- Holds the bearings of one joint in a leg exoskeleton; hips, knees and ankles use the same part.
- Datum: the inner face of the plate that carries it. The plate has a 38 mm bore, 8 mm long, and four M4 threads on a 46 mm circle. The M4 screw heads are 7 mm across.
- At the ankles a round recess, 55 mm across and 8 deep, surrounds the bore on the outer side.
- Two angular contact bearings, 12 x 32 x 10 mm, stand back to back between 0 and 24 mm. Their outer rings must be kept 4 mm apart.
- A loose ring, 26.6 mm across, lies between the inner rings. Its length must match that 4 mm within 0.005, or the preload is wrong.
- The leg's side moment is 15 N m, about 470 N on each bearing.
- Twelve a year.

Two bearings kept 4 mm apart call for a shoulder between two seats. The shoulder's bore is 27 mm, so it backs each outer ring by 2.5 mm and lets the loose ring pass. The seats are 31.99 mm, a light press.

The hub is turned from 6061-T6 bar in two chuckings, because each seat opens at its own end. Holding the shoulder within 0.005 mm across two chuckings isn't sensible. I ask for 4 mm plus or minus 0.02, measure it, and have the loose ring ground to that hub.

A 37.98 mm spigot centres the hub in the plate and leaves a 3 mm wall round the bearings. The side moment goes into the plate through a flange, 54 mm across and 4 thick, which still enters the 55 mm recess. On the 46 mm circle the screw heads clear the body by 0.5 mm and stay inside the rim. The flange holes are drilled in a jig.

The part in build123d (millimetres):

```python
"""Hinge hub."""

import math
from build123d import *

PLATE = 8
CLEAR = {3: 3.4, 4: 4.5, 5: 5.5, 6: 6.6, 8: 9}
BEARING_D = 32
BEARING_W = 10
APART = 4
HUB_D, HUB_L, HUB_SHOULDER = 38, 2 * BEARING_W + APART, 27
FLANGE_D, FLANGE_T, HUB_CIRCLE = 54, 4, 46
LEAD_IN = 0.5
RING_PRESS = 0.01
SLIP = 0.02


def turned(y, z, angle):
    """A point turned about the origin by angle, in degrees; here the pair is a hole's x and y."""
    c, s = math.cos(math.radians(angle)), math.sin(math.radians(angle))
    return y * c - z * s, y * s + z * c


def holes(points, diameter, z=PLATE):
    """Holes along Z, right through the part that is being built; here they meet only the flange."""
    with Locations(*[(x, y, z) for x, y in points]):
        Hole(diameter / 2)


def hub_screws():
    return [turned(HUB_CIRCLE / 2, 0, angle) for angle in (45, 135, 225, 315)]


def revolved(profile):
    with BuildPart() as part:
        with BuildSketch(Plane.XZ):
            Polygon(*profile, align=None)
        revolve(axis=Axis.Z)
    return part.part


def hub_profile():
    """From the inner end. A shoulder stands between the two bearings."""
    seat, body, flange, shoulder, c = (BEARING_D - RING_PRESS) / 2, HUB_D / 2, FLANGE_D / 2, HUB_SHOULDER / 2, LEAD_IN
    spigot, top = body - SLIP / 2, PLATE + FLANGE_T
    return [(seat + c, 0), (spigot - c, 0), (spigot, c), (spigot, PLATE), (flange, PLATE), (flange, top - c), (flange - c, top), (body, top), (body, HUB_L - c), (body - c, HUB_L),
            (seat + c, HUB_L), (seat, HUB_L - c), (seat, HUB_L - BEARING_W), (shoulder, HUB_L - BEARING_W), (shoulder, BEARING_W), (seat, BEARING_W), (seat, c)]


with BuildPart() as hub:
    add(revolved(hub_profile()))
    holes(hub_screws(), CLEAR[4], HUB_L)

result = hub.part
```
